Top plate of a travelling carriage that carries a column with a long boom. Twelve a year; the two carriages in a product are mirror images.

Datum: boom centreline u = 0, track centre y = 0.
- Box walls below: outer faces at y ±380 and u −340 and 1,045.
- Column foot on top: u −345 to 605, y ±425. It brings 23 kN of weight and 26 kN m of forward tipping.
- Beside the foot on one carriage: a wire drum, 470 across, 208 kg. A cleat, 180 long and welded to this plate's outer edge at y 215, stands 40 above the plate and keeps the drum from sliding off.
- Terminal box with M8 screws on 250 × 120 around (130, 560), cables entering from below, and standing room for a fitter behind it.
- Welding leads rise into the column near u = 0.
- M12 and M8 screws below are tightened from above: at u −260, −180, 880, 960 with y ±420 and ±520, and two at u −290, with y 122 and 288 on one carriage, −98 and 68 on the one with the drum.

The column's foot needs a flat seat on a welded box. The deck is therefore flame cut from S355, welded on, stress-relieved, and then faced to 29 and drilled.

The main area is 1,450 × 910. Its outer edge at u = 1,080 is where the drum ends, standing 5 off the foot. A rear platform, 660 wide, runs back to y = 1,000 for the terminal box and the fitter.

Sixteen M20 threads take the column in two rows at y ±392, just outside the box walls, so the pull goes almost straight into them. With 784 between rows, 26 kN m is 33 kN, or 4.1 kN a screw. Two 16 mm reamed holes fix the column's place.

A 380 × 440 window passes the welding leads, and a 200 × 90 one serves the terminal box. Fourteen 20 mm holes give a key access to the screws that lie under the plate on either carriage, twelve on each. Every hole goes through, so turning the plate over gives the other hand.

CAD program (build123d, mm):

```python
"""Deck."""

from collections import defaultdict, namedtuple
from build123d import *

BEAM_Y = 470
TROUGH_Y = 95
LANE_OFF = 110
Guide = namedtuple("Guide", "width height pitch screw sink total block_w body_w flange length steel holes_x holes_y thread")
GUIDE_45 = Guide(45, 38, 105, 12, 17, 60, 120, 86, 22, 171, 129, 80, 100, 12)  # ISO 12090 size 45, long flanged block
PLATE_T = 29
CARRIAGE_T = 35
X_BLOCKS = (-220, 920)
X_TOW = -290
DECK_IN = -370
DECK_OUT = 1080
DECK_Y = 455
PLATFORM_OUT, PLATFORM_Y, JUNCTION_AT = 290, 1000, (130, 560)
FOOT_IN = -345
FOOT_OUT = 605
FOOT_BOLT_Y = 392
CHAIN_SCREWS = (-83, 83)
PITCH = {3: 0.5, 4: 0.7, 5: 0.8, 6: 1, 8: 1.25, 10: 1.5, 12: 1.75, 16: 2, 20: 2.5, 22: 1.5, 32: 1.5, 40: 1.5}
CLEARANCE = {3: 3.4, 4: 4.5, 5: 5.5, 6: 6.6, 8: 9, 10: 11, 12: 13.5, 16: 17.5, 20: 22}
HEAD_D = {3: 5.5, 4: 7, 5: 8.5, 6: 10, 8: 13, 10: 16, 12: 18, 16: 24, 20: 30}
LEAD_IN, REAM_STOCK = 0.5, 0.3
UP = (0, 0, 1)
DOWN = (0, 0, -1)
Bore = namedtuple("Bore", "kind at along d depth head sink", defaults=(0, 0))


def row(length, pitch):
    """Evenly spaced places along a length, the first half a pitch in."""
    return [pitch * (k + 0.5) for k in range(round(length / pitch))]


def corners(a, b, centre=(0, 0)):
    return [(centre[0] + i * a / 2, centre[1] + j * b / 2) for i in (-1, 1) for j in (-1, 1)]


def bores(kind, d, spots, level, depth, along=DOWN, head=0, sink=0):
    """Holes that start in the plane at level; spots are the two other coordinates, in the order x, y, z.
    Kinds: drill, ream, pin (reamed blind), tap (blind), tap through, seat (a finished bore with a lead-in), face (a milled flat or clearance),
    mark (a drilled dimple)."""
    axis = [abs(v) for v in along].index(1)
    return [Bore(kind, (*s[:axis], level, *s[axis:]), along, d, depth, head, sink) for s in spots]


def clear(m, spots, level, depth, along=DOWN, sink=0):
    return bores("drill", CLEARANCE[m], spots, level, depth, along, (HEAD_D[m] + (0.5 if m < 5 else 2)) * bool(sink), sink)


def tapped_through(m, spots, level, depth, along=DOWN):
    return bores("tap through", m, spots, level, depth, along)


def drill(holes):
    """Cuts the holes into the part that is being built."""
    alike = defaultdict(list)
    for h in holes:
        alike[h._replace(at=None)].append(Plane(h.at, z_dir=h.along).location)
    for h, places in alike.items():
        r = h.d / 2
        mouth = [(h.head / 2, 0), (h.head / 2, h.sink), (r, h.sink)] if h.sink else [(r + LEAD_IN, 0), (r, LEAD_IN)] if h.kind == "seat" else [(r, 0)]
        floor = [(0, h.depth)]
        if h.kind == "tap":
            core, end = r - PITCH[h.d] / 2, h.depth + 2 * PITCH[h.d]
            floor = [(core, h.depth), (core, end), (0, end + 0.6 * core)]
        if h.kind == "pin":
            core, end = r - REAM_STOCK / 2, h.depth + 1
            floor = [(core, h.depth), (core, end), (0, end + 0.6 * core)]
        if h.kind == "mark":
            floor = [(0, h.depth + 0.6 * r)]
        cutter = turned([(0, 0), *mouth, (r, h.depth), *floor])
        with Locations(*places):
            add(cutter, mode=Mode.SUBTRACT)


def turned(profile, holes=()):
    """A profile of (radius, z) revolved about z."""
    with BuildPart() as part:
        with BuildSketch(Plane.XZ):
            Polygon(*profile, align=None)
        revolve(axis=Axis.Z)
        drill(holes)
    return part.part


def plate(outline, t, holes=(), windows=()):
    """A flat plate on z = 0. Windows are (x, y, width, height, corner radius), or (x, y, diameter)."""
    with BuildPart() as part:
        with BuildSketch():
            Polygon(*outline, align=None)
            for x, y, *size in windows:
                with Locations((x, y)):
                    if len(size) == 1:
                        Circle(size[0] / 2, mode=Mode.SUBTRACT)
                    else:
                        RectangleRounded(*size, mode=Mode.SUBTRACT)
        extrude(amount=t, dir=UP)
        drill(holes)
    return part.part


def block_spots(guide, centres, along_x=True):
    size = (guide.holes_x, guide.holes_y) if along_x else (guide.holes_y, guide.holes_x)
    return [p for c in centres for p in corners(*size, c)]


X_BLOCK_AT = [(u, y) for u in X_BLOCKS for y in (-BEAM_Y, BEAM_Y)]
X_TOW_HOLES = {side: clear(8, [(X_TOW, TROUGH_Y + side * LANE_OFF + y) for y in CHAIN_SCREWS], CARRIAGE_T, CARRIAGE_T) for side in (1, -1)}
FOOT_BOLTS = [(FOOT_IN + 35 + x, y) for x in row(880, 110) for y in (-FOOT_BOLT_Y, FOOT_BOLT_Y)]
FOOT_DOWELS = [(FOOT_IN + 35, -FOOT_BOLT_Y), (FOOT_OUT - 35, -FOOT_BOLT_Y)]
JUNCTION_SCREWS = corners(250, 120, JUNCTION_AT)
UNDER_DECK = [(u, y) for u, y in block_spots(GUIDE_45, X_BLOCK_AT) if abs(y) < DECK_Y or y > 0 and u < PLATFORM_OUT] + [h.at[:2] for side in (1, -1) for h in X_TOW_HOLES[side]]
DECK_ACCESS = bores("drill", 20, UNDER_DECK, PLATE_T, PLATE_T)  # for the screws of blocks and chain, and their key
DECK_HOLES = (tapped_through(20, FOOT_BOLTS, PLATE_T, PLATE_T) + bores("ream", 16, FOOT_DOWELS, PLATE_T, PLATE_T)
              + tapped_through(8, JUNCTION_SCREWS, PLATE_T, PLATE_T) + DECK_ACCESS)

outline = [(DECK_IN, -DECK_Y), (DECK_OUT, -DECK_Y), (DECK_OUT, DECK_Y), (PLATFORM_OUT, DECK_Y), (PLATFORM_OUT, PLATFORM_Y), (DECK_IN, PLATFORM_Y)]

result = plate(outline, PLATE_T, DECK_HOLES, [(*JUNCTION_AT, 200, 90, 30), (0, 0, 380, 440, 60)])
```
